The last wheel of a powered ankle's drive turns the foot with up to 100 N·m, from an 8-tooth pinion 77.3 mm away, through 48 links of two-strand ANSI 25 chain at a ratio of 4.5. It sits on a 17.03 mm hexagon against the inner ring of a 20 mm bore bearing; from that face the chain's strands lie at 7.8 and 14.2 mm. It also carries the joint's stop pin, 8 mm in diameter, at a radius of 28 mm and 272.5° anticlockwise from a corner of the hexagon, seen from the bearing. The chain is oiled and the case closed, and five are needed a year.

A ratio of 4.5 on 8 teeth gives 36 teeth, 76.4 mm over the tips. At 100 N·m the strands pull 100 / 0.0364 = 2.75 kN together. The teeth must resist wear at that pull, so the wheel is 42CrMo4, turned, milled and broached from quenched and tempered bar and then nitrided, with the hexagon and the stop pin's hole masked. A quench after broaching could move the hexagon by as much as its 0.03 mm press, and nitriding could close an unmasked hole by 0.01 to 0.02 mm and leave its skin brittle.

Both tooth rows are cut in one piece and stay in step. Each is 2.7 mm thick and thins by 0.3 mm a side toward the tip, which leads the chain on.

The broached hexagon is 17.00 mm and goes on 0.03 tight, so reversing torque finds no play. A 25 mm hub reaches the bearing's inner ring. Six windows leave 4 mm spokes and save mass. One spoke swells to a 15 mm boss for the stop pin, which may see 100 / 0.028 = 3.6 kN when the motor drives into the stop.

The model, in CadQuery:

```python
"""Ankle output sprocket. The bearing's face is at z = -32, with the teeth below it; x runs through a corner of the hexagon."""

import math
import cadquery as cq

SHANK_LEAN, FOOT_DROP = 49, 20
TOES_UP, ANKLE_LIMITS = SHANK_LEAN - FOOT_DROP, (-45, 30)
PRESS = 0.02
LEAD = 0.4
CORNER = 3.5  # inside radius of milled pockets
FACE = -18
BACK = -57
OUTPUT_LANE = -43
JOINT_SEAT = -32
PITCH, BUSH, HEIGHT, TOOTH, ROWS = 6.35, 3.3, 5.8, 2.7, (-3.2, 3.2)
SEAT_PLAY = 0.06
RIM = 5.5
TOOTH_LEAD = (1.2, 0.3)
OUTPUT_HUB, SPOKE, SPOKES = 25, 4, 6
AXLE_HEX = 17
STOP_RADIUS = 28
STOP_PIN = 8
STOP_BOSS = 7.5
TEETH = 36
STOP_MIDDLE = 265


def polar(radius, angle, about=(0, 0)):
    return about[0] + radius * math.cos(math.radians(angle)), about[1] + radius * math.sin(math.radians(angle))


def heading(a, b):
    return math.degrees(math.atan2(b[1] - a[1], b[0] - a[0]))


def meet(a, from_a, b, from_b):
    """The point at the given distances from a and b, left of the line between them."""
    span = math.dist(a, b)
    return polar(from_a, heading(a, b) + math.degrees(math.acos((from_a**2 + span**2 - from_b**2) / (2 * from_a * span))), a)


pitch_radius = PITCH / 2 / math.sin(math.pi / TEETH)
tip_radius = round(PITCH * (0.6 + 1 / math.tan(math.pi / TEETH)), 1) / 2
swing = [a - TOES_UP for a in ANKLE_LIMITS]
stop_angle = STOP_MIDDLE - sum(swing) / 2
spoke_angle = stop_angle - TOES_UP


def tooth_gap():
    """The gap on the x axis: a round seat between two flanks."""
    seat = BUSH / 2 + SEAT_PLAY
    neighbour, flank = polar(pitch_radius, 360 / TEETH), PITCH - seat
    root = (pitch_radius - seat, 0)
    joint = polar(seat, 90 + 180 / TEETH, (pitch_radius, 0))
    end = meet(neighbour, flank, (0, 0), tip_radius + 0.2)
    middle = polar(flank, (heading(neighbour, joint) + heading(neighbour, end)) / 2, neighbour)
    return (
        cq.Workplane("XY", origin=(0, 0, BACK))
        .moveTo(joint[0], -joint[1])
        .threePointArc(root, joint)
        .threePointArc(middle, end)
        .lineTo(end[0] + 1.5, 0)
        .lineTo(end[0], -end[1])
        .threePointArc((middle[0], -middle[1]), (joint[0], -joint[1]))
        .close()
        .extrude(FACE - BACK)
    )


def output_profile():
    """The turned profile of the hub and the sprocket's rows, with a lead on each side of the tips."""
    root = round(pitch_radius - HEIGHT / 2 - 0.4, 1)
    half, (down, thinner) = TOOTH / 2, TOOTH_LEAD
    row = [
        (root, -half),
        (tip_radius - down, -half),
        (tip_radius, thinner - half),
        (tip_radius, half - thinner),
        (tip_radius - down, half),
        (root, half),
    ]
    rows = [(r, OUTPUT_LANE + offset + z) for offset in ROWS for r, z in row]
    hub = OUTPUT_HUB / 2
    return [
        (0, rows[0][1]),
        *rows[1:-1],
        (hub, rows[-1][1]),
        (hub, JOINT_SEAT - LEAD),
        (hub - LEAD, JOINT_SEAT),
        (0, JOINT_SEAT),
    ]


def output_windows():
    """The openings between the spokes. One spoke has a boss for the stop pin."""
    inner, outer = OUTPUT_HUB / 2 + 1, round(pitch_radius) - RIM
    base = cq.Workplane("XY", origin=(0, 0, BACK))
    # where the centre of a cutter of the corner radius may go
    reach = base.circle(outer - CORNER).circle(inner + CORNER).extrude(FACE - BACK)
    for k in range(SPOKES // 2):
        bar = base.rect(2 * outer + 10, SPOKE + 2 * CORNER).extrude(FACE - BACK)
        reach = reach.cut(bar.rotate((0, 0, 0), (0, 0, 1), k * 360 / SPOKES))
    reach = reach.cut(base.center(STOP_RADIUS, 0).circle(STOP_BOSS + CORNER).extrude(FACE - BACK))
    return (
        reach.faces("<Z")
        .wires()
        .toPending()
        .offset2D(CORNER)
        .extrude(FACE - BACK, combine=False)
        .rotate((0, 0, 0), (0, 0, 1), spoke_angle)
    )


gap = tooth_gap().val()
gaps = cq.Compound.makeCompound(
    [gap.rotate(cq.Vector(0, 0, 0), cq.Vector(0, 0, 1), k * 360 / TEETH) for k in range(TEETH)]
)

sprocket = (
    cq.Workplane("XZ")
    .polyline(output_profile())
    .close()
    .revolve(360, (0, 0, 0), (0, 1, 0))
    .cut(gaps)
    .cut(output_windows())
)

# stop pin and axle
sprocket = (
    sprocket.copyWorkplane(cq.Workplane("XY", origin=(0, 0, BACK)))
    .polygon(6, AXLE_HEX / math.cos(math.pi / 6))
    .pushPoints([polar(STOP_RADIUS, spoke_angle)])
    .circle((STOP_PIN - PRESS) / 2)
    .cutBlind(FACE - BACK)
)

result = sprocket
```
